Design the hub of a robot cleaner's side brush. It holds the bristles and goes on and off its spindle by hand, without tools. Heights are above the floor, in mm.

- Bristles: bought nylon tufts, 1.9 thick at the root, held by a staple driven into the hub. They must sweep a circle of 84 and press lightly on the floor.
- Spindle: a hexagon, 4.6 across flats, from 3.2 to 10.0. A groove with a 3.7 root lies at 8.8; its lower flank slopes 1 in 2. Above the hexagon a round shoulder, 6.1 across, stops the hub at 10.0.
- Recess above the hub: roof at 10.5, radius 13.5 there, widening to 17 at 6.0.
- The hub must pass over 1 mm floor edges.
- 146 rpm; about 90 mN·m when jammed.
- Wet floors and household cleaners.
- Two per robot, 400,000 a year.

The hub must spring, hold staples and stand water, so it is moulded in PP. Its underside is 2.8 mm above the floor.

Twelve holes, 1.8 mm across and 4 deep, are drilled into a ring of 12 mm radius. Drilling spares the mould twelve slides. The ring is 3.5 mm thick, which leaves 0.85 mm on either side of each hole. The holes slope down by 15°. Over the 30 mm to the sweeping circle a tuft falls 8 mm from its root at 5.2, so the floor bends its tip up by about 3 mm.

The socket is 4.7 mm across flats. Slits free two fingers in its wall, each with a bead that drops into the spindle's groove. A finger 1.25 mm thick gives 0.4 mm at 4.8 mm from its root: 1.5 × 1.25 × 0.4 / 4.8² = 3.3 % strain, which PP bears repeatedly. I expect about 10 N to pull a brush off.

The model, in CadQuery:

```python
"""Brush hub."""

import math
import cadquery as cq

THIN = 1.2
FINE_DRAFT = 0.6
BRUSH_X = 58.0
BRUSH_Y = 62.0
TUFTS = 12
TUFT_PHASE = 13
HUB_R, HUB_RING, HUB_T, HUB_BOSS_R, HUB_Z, HUB_TOP = 12.0, 5.3, 3.5, 3.6, 2.8, 10.0
HEX_AF = 4.6
HEX_PLAY = 0.1
DETENT_Z = 8.8
DETENT = 0.4
FINGER_W = 1.8
TUFT_D = 1.8
TUFT_DEPTH = 4.0
TUFT_Z = 5.2
TUFT_SLOPE = 15
TURRET_Y = 76.0
TRAIN_M = 0.8
MAIN_TEETH = 14
LARGE_TEETH = 54
SPINDLE_TEETH = 30
SIDES = (1, -1)


def polar(r, angle, centre=(0, 0)):
    return (centre[0] + r * math.cos(math.radians(angle)), centre[1] + r * math.sin(math.radians(angle)))


def bearing(a, b):
    return math.degrees(math.atan2(b[1] - a[1], b[0] - a[0]))


def centres(teeth_a, teeth_b):
    return TRAIN_M * (teeth_a + teeth_b) / 2


def idler_between(a, reach_a, b, reach_b):
    """The place, to the left of the line from a to b, of a wheel that meshes with both."""
    span = math.dist(a, b)
    return polar(reach_a, bearing(a, b) + math.degrees(math.acos((span**2 + reach_a**2 - reach_b**2) / (2 * span * reach_a))), a)


def meshed(at, teeth, driver_at, driver_teeth, driver_turn):
    """The angle at which a wheel's gap faces its driver's tooth."""
    line = bearing(driver_at, at)
    return (line + 180 - (180 - (line - driver_turn) * driver_teeth) / teeth) % (360 / teeth)


TURRET_AT = (0, TURRET_Y)
RIGHT_AT = (BRUSH_X, BRUSH_Y)
LARGE_AT = idler_between(TURRET_AT, centres(MAIN_TEETH, LARGE_TEETH), RIGHT_AT, centres(LARGE_TEETH, SPINDLE_TEETH))
LARGE_TURN = meshed(LARGE_AT, LARGE_TEETH, TURRET_AT, MAIN_TEETH, 0)
RIGHT_TURN = meshed(RIGHT_AT, SPINDLE_TEETH, LARGE_AT, LARGE_TEETH, LARGE_TURN)


def tuft_place(k):
    """Where tuft k leaves the hub's rim: z points along it."""
    turn = cq.Location((0, 0, 0), (0, 0, 1), TUFT_PHASE - RIGHT_TURN + 360 * k / TUFTS)
    return turn * cq.Location((HUB_R, 0, TUFT_Z), (0, 1, 0), 90 + TUFT_SLOPE)


def ring_corner(back, up):
    """A point (r, z) of the hub's ring, measured back along a tuft from the rim, and square to it."""
    return polar(up, 90 - TUFT_SLOPE, polar(-back, -TUFT_SLOPE, (HUB_R, TUFT_Z)))


def brush_hub_moulding():
    """A ring thick enough for the tufts, and a socket with two spring fingers."""
    floor, flat, crest, half = HUB_Z + THIN, (HEX_AF + HEX_PLAY) / 2, HEX_AF / 2 - DETENT, HUB_T / 2
    ramp = 2 * (flat + 0.1 - crest)
    under, inner = (HUB_BOSS_R + 2.1, HUB_Z), ring_corner(HUB_RING, half)
    section = (
        cq.Sketch()
        .polygon([
            (0, HUB_Z), under, ring_corner(HUB_RING - 1, -half), ring_corner(0, -half), ring_corner(0, half), inner,
            ring_corner(HUB_RING, -1), (HUB_BOSS_R + 1.6, floor), (HUB_BOSS_R + 0.07, floor), (HUB_BOSS_R, HUB_TOP), (0, HUB_TOP),
            (0, HUB_Z),
        ])
        .vertices(cq.selectors.NearestToPointSelector((*under, 0)))
        .fillet(0.8)
        .reset()
        .vertices(cq.selectors.NearestToPointSelector((*inner, 0)))
        .fillet(0.5)
        .reset()
    )
    hub = cq.Workplane("XZ").placeSketch(section).revolve(360, (0, 0, 0), (0, 1, 0))

    socket = (
        cq.Workplane("XY", origin=(0, 0, HUB_Z))
        .polygon(6, 2 * flat / math.cos(math.radians(30)))
        .extrude(HUB_TOP - HUB_Z)
    )
    hub = hub.cut(socket).faces(">Z").edges("%LINE").chamfer(0.2)

    # the fingers' beads
    for s in SIDES:
        bead = (
            cq.Workplane("YZ")
            .polyline([(s * (flat + 0.1), DETENT_Z - ramp), (s * crest, DETENT_Z), (s * (flat + 0.1), DETENT_Z + ramp)])
            .close()
            .extrude(FINGER_W / 2 + 0.2, both=True)
        )
        hub = hub.union(bead)

    # slits beside them
    near, far = FINGER_W / 2 - 0.05, FINGER_W / 2 + 1.1
    slits = (
        cq.Workplane("XY", origin=(0, 0, HUB_TOP))
        .pushPoints([(s * (near + far) / 2, 0) for s in SIDES])
        .rect(far - near, 2 * (HUB_BOSS_R + 0.5))
        .extrude(floor - HUB_TOP, taper=FINE_DRAFT)
    )
    return hub.cut(slits)


def make_brush_hub():
    point = TUFT_D / 2 / math.tan(math.radians(59))
    hub = brush_hub_moulding()
    # drilled holes, into which the tufts are stapled
    drill = (
        cq.Workplane("XZ")
        .polyline([(0, 1), (0, -TUFT_DEPTH - point), (TUFT_D / 2, -TUFT_DEPTH), (TUFT_D / 2, 1)])
        .close()
        .revolve(360, (0, 0, 0), (0, 1, 0))
        .val()
    )
    for k in range(TUFTS):
        hub = hub.cut(cq.Workplane(obj=drill.moved(tuft_place(k))))
    return hub


result = make_brush_hub()
```
